- Needed: 120,000 a year, two in each window cleaning robot.
- The part turns a cloth pad against the glass and lets the air drawn through the cloth pass up into the body.
- Datum: wheel axis; z from the glass, mm.
- Drive: square lug 8 wide, corners cut to 9.8, its end at z = 9.2 with an M3 thread. The screw comes from below, on a washer 7 wide and 0.5 thick; its head is 5.6 wide and 2.4 high. The bearing boss above starts at z = 18.2.
- Body: air opening of radius 28; a greased sliding seal, radii 30 to 33.6, presses down at z = 12.6 with 11 N; a fixed skid, radii 42 to 43.4, hangs to z = 13.2.
- Pad carrier: pushed on from below and pulled off by hand. It stops under a face at z = 10.8, hooks over z = 12.6 at radius 49 with six latches 10 wide, and seals on a rim of radius 48.9 at z = 5.4.
- Cloth below z = 4; its hem, gathered over the pad carrier, comes in to radius 53 and up to z = 12.4.
- Torque 2.0 N m both ways; pull of 41 N when the robot is taken off the glass.

The wheel has to be stiff within about 8 mm of height and open to air near its middle. I mould it in ABS as a 1.8 mm web at z 10.8 to 12.6, whose flat top is the track for the seal.

Air passes between radii 19 and 28. Twelve radial ribs cross that ring and join hub and web; they leave about 1,180 mm² open. The ribs reach down to z = 4.8, so most of their depth works in bending.

The hub is a cone with an 8 mm square socket. Its floor, 1.7 mm thick, is clamped between lug and screw. A small collar below the floor reaches past the screw's head and keeps it off the cloth.

The rim is a 1.2 mm lip that the ribs do not touch, so it can spring against the pad carrier's seal. A flange out to radius 52 stops the carrier. Six notches, 10.4 wide, let its latches past and also make it turn with the wheel.

The part in CadQuery (millimetres):

```python
"""Wheel."""

import math
import cadquery as cq

DRAFT = 1.0
RIB_DRAFT = 0.6
RIB = 1.2
LEAD_IN = 0.4
M3_CLEAR_D = 3.3
PAD_T = 4
LATCHES = 6
LATCH_W = 10
BEAD_Z = 5.4
WHEEL_RIM_R, WHEEL_RIM_T, WHEEL_FLANGE_R = 49, 1.2, 52
WHEEL_WEB_Z, WHEEL_TOP_Z = 10.8, 12.6
WHEEL_RIBS, WHEEL_RIB_Z = 12, 4.8
HUB_R, HUB_SEAT_Z, HUB_TOP_Z, HUB_CONE_R = 6.8, 7.5, 17, 19
AIR_R = 28  # air opening in wheel and chassis
LUG = 8
LUG_Z = 9.2
MAIN_BEARING = (10, 19, 5)


def lean(high, angle=DRAFT):
    return abs(high) * math.tan(math.radians(angle))


def spun(*profile):
    """A profile of (radius, z) corners revolved about z."""
    return cq.Workplane("XZ").polyline(profile).close().revolve(360, (0, 0), (0, 1))


def bore(d, mouth, end, lead=LEAD_IN):
    """A straight hole with a lead-in at its mouth."""
    return spun((0, mouth), (d / 2 + lead, mouth), (d / 2, mouth + math.copysign(lead, end - mouth)), (d / 2, end), (0, end))


def hoop(inner, outer, root, tip, draft=RIB_DRAFT):
    """A round wall, drafted on both sides; the radii are those at its tip."""
    more = lean(tip - root, draft)
    return spun((inner - more, root), (outer + more, root), (outer, tip), (inner, tip))


def block(wide, long, root, tip, draft=RIB_DRAFT):
    """A drafted block, wide x long at its tip."""
    more = lean(tip - root, draft)
    return (
        cq.Workplane("XY", origin=(0, 0, tip))
        .rect(wide, long)
        .workplane(offset=root - tip)
        .rect(wide + 2 * more, long + 2 * more)
        .loft(ruled=True)
    )


def lug_outline(z, more=0.0):
    flat = LUG / 2 + more
    r = MAIN_BEARING[0] / 2 - 0.1 + more
    c = math.sqrt(r**2 - flat**2)
    m = r * math.sqrt(0.5)
    return (
        cq.Workplane("XY", origin=(0, 0, z))
        .moveTo(flat, c)
        .threePointArc((m, m), (c, flat))
        .lineTo(-c, flat)
        .threePointArc((-m, m), (-flat, c))
        .lineTo(-flat, -c)
        .threePointArc((-m, -m), (-c, -flat))
        .lineTo(c, -flat)
        .threePointArc((m, -m), (flat, -c))
        .close()
        .val()
    )


def rim_r(z):
    return WHEEL_RIM_R - lean(WHEEL_WEB_Z - z)


def make_wheel():
    web = WHEEL_TOP_Z - WHEEL_WEB_Z
    wheel = spun((0, HUB_SEAT_Z), (HUB_R, HUB_SEAT_Z), (HUB_CONE_R, WHEEL_WEB_Z), (HUB_CONE_R, WHEEL_TOP_Z),
                 (HUB_R + 0.2, HUB_SEAT_Z + web), (HUB_R, HUB_TOP_Z), (0, HUB_TOP_Z))
    lip_r = WHEEL_RIM_R - WHEEL_RIM_T  # the rim is a thin lip, free of the ribs, which springs against the pad carrier's seal
    wheel = wheel.union(
        spun((AIR_R, WHEEL_WEB_Z), (lip_r, WHEEL_WEB_Z), (lip_r + 0.1, PAD_T + 0.5), (WHEEL_RIM_R - 0.3, PAD_T + 0.5),
             (rim_r(BEAD_Z - 0.2), BEAD_Z - 0.2), (WHEEL_RIM_R, WHEEL_WEB_Z), (WHEEL_FLANGE_R, WHEEL_WEB_Z),
             (WHEEL_FLANGE_R, WHEEL_TOP_Z), (AIR_R, WHEEL_TOP_Z))
    )
    wheel = wheel.union(hoop(4.2, 5.8, HUB_SEAT_Z, PAD_T + 0.3, DRAFT))  # keeps the screw's head off the cloth

    start, end = 5, lip_r - 1.5
    rib = (
        block(end - start, RIB, WHEEL_TOP_Z, WHEEL_RIB_Z)
        .translate(((start + end) / 2, 0, 0))
        .cut(spun((0, HUB_SEAT_Z + 1), (HUB_R, HUB_SEAT_Z + 1), (HUB_CONE_R - 1, WHEEL_WEB_Z + 0.6),
                  (HUB_CONE_R - 1, HUB_TOP_Z), (0, HUB_TOP_Z)))
    )
    for i in range(WHEEL_RIBS):
        wheel = wheel.union(rib.rotate((0, 0, 0), (0, 0, 1), i * 360 / WHEEL_RIBS))

    notches = (  # notches for the pad carrier's latches
        cq.Workplane("XY", origin=(0, 0, WHEEL_WEB_Z))
        .polarArray(WHEEL_FLANGE_R, 0, 360, LATCHES)
        .rect(10, LATCH_W + 0.4)
        .extrude(web)
        .cut(cq.Workplane("XY", origin=(0, 0, WHEEL_WEB_Z)).circle(WHEEL_RIM_R).extrude(web))
    )
    wheel = wheel.cut(notches)

    sections = ((LUG_Z, 0), (HUB_TOP_Z - LEAD_IN, 0.08), (HUB_TOP_Z, LEAD_IN))
    lug = cq.Solid.makeLoft([lug_outline(z, more) for z, more in sections], True)
    wheel = wheel.cut(cq.Workplane(obj=lug))
    return wheel.cut(bore(M3_CLEAR_D, HUB_SEAT_Z, LUG_Z, 0.1))


result = make_wheel()
```
